- Design the pin that locks the top of a busbar bender's fixed post into its frame. The fitter pulls it by hand, with the pump released, to free closed bends.
- Measured along the pin from the outer face of the strap it enters: first strap 0 to 12 mm, post 12.2 to 32.2, second strap 32.4 to 44.4. All three holes are 16 mm. Each strap's hole has a 17.6 mm wide lead-in on the entry side.
- The post stands loose until pinned, so its hole may be out of line.
- A bought ball plunger, 5 mm across and 6 long with a 4 mm ball, rides in the pin and catches behind the second strap.
- A 1 mm wire tether ends in a loop round the pin, with a 3 mm ferrule.
- Worst load: 86 kN from the post, shared by both straps. Life: 50,000 bends at 47 kN.
- Building sites, dust and copper chips.
- 3,000 a year.

Bending decides this pin. Each strap takes 43 kN, 11.2 mm from the middle of the load on its half of the post. At 15.85 mm diameter that gives 43,000 x 11.2 / 391 mm³ = about 1,230 MPa, so the pin is 42CrMo4, turned, hardened to 48 HRC and ground. At 47 kN the stress is about 670 MPa; the 50,000 bends are still to be tested.

- **Fit:** 0.15 mm of play in the 16 mm holes lets it slide out by hand.
- **Tip:** it tapers to 12 mm over the last 3.5 mm, so it enters a hole up to about 2 mm out of line and draws the post across.
- **Plunger seat:** it is centred 46.9 mm along, so the ball stands just behind the second strap and the hole starts level with that strap's outer face, where the bending has died away.
- **Collar:** at 18 mm it is wider than the 17.6 mm lead-in, and stops the pin fully home.
- **Neck:** 12 mm across and 5 mm long, it holds the tether's loop and clears the ferrule. The 18 mm grip beyond keeps the loop on.

The part in FreeCAD (millimetres):

```python
"""Release pin."""

import math
import FreeCAD as App
import Part
from FreeCAD import Vector

STRAP_T = 12
TONGUE = 20.4
FRAME_X = TONGUE / 2 + STRAP_T
PIN_D = 15.85
RELEASE_L, GRIP_D, GRIP_L, GRIP_NECK_D, GRIP_NECK_L, RELEASE_COLLAR = 2 * FRAME_X + 9, 18, 7, 12, 5, 3
PILOT_D, PILOT_L = 12, 3.5  # draws the post into line
PLUNGER_D = 5
PLUNGER_L = 6
PLUNGER_HOLE, PLUNGER_SEAT = PLUNGER_D + 0.1, PLUNGER_L + 0.5
PLUNGER_Z = 2 * FRAME_X + 2.5


def section(*points):
    """Half section of a round piece, from (diameter, z) corners."""
    corners = [Vector(d / 2, 0, z) for d, z in points]
    return Part.Face(Part.makePolygon(corners + corners[:1]))


def drilled(d, depth):
    """A blind hole from z = 0 downward, with its drill point."""
    tip = -depth - d / 2 * math.tan(math.radians(20))
    return section((0, 0), (d, 0), (d, -depth), (0, tip)).revolve(Vector(0, 0, 0), Vector(0, 0, 1), 360)


grip = -RELEASE_COLLAR - GRIP_NECK_L
pin = section(
    (0, grip - GRIP_L), (GRIP_D - 2, grip - GRIP_L), (GRIP_D, grip - GRIP_L + 1), (GRIP_D, grip),
    (GRIP_NECK_D, grip), (GRIP_NECK_D, -RELEASE_COLLAR), (GRIP_D, -RELEASE_COLLAR), (GRIP_D, 0),
    (PIN_D, 0), (PIN_D, RELEASE_L - PILOT_L), (PILOT_D, RELEASE_L), (0, RELEASE_L),
).revolve(Vector(0, 0, 0), Vector(0, 0, 1), 360)

hole = drilled(PLUNGER_HOLE, PLUNGER_SEAT)
hole.Placement = App.Placement(Vector(PIN_D / 2, 0, PLUNGER_Z), App.Rotation(Vector(0, 1, 0), 90))

result = pin.cut(hole)
Part.show(result)
```
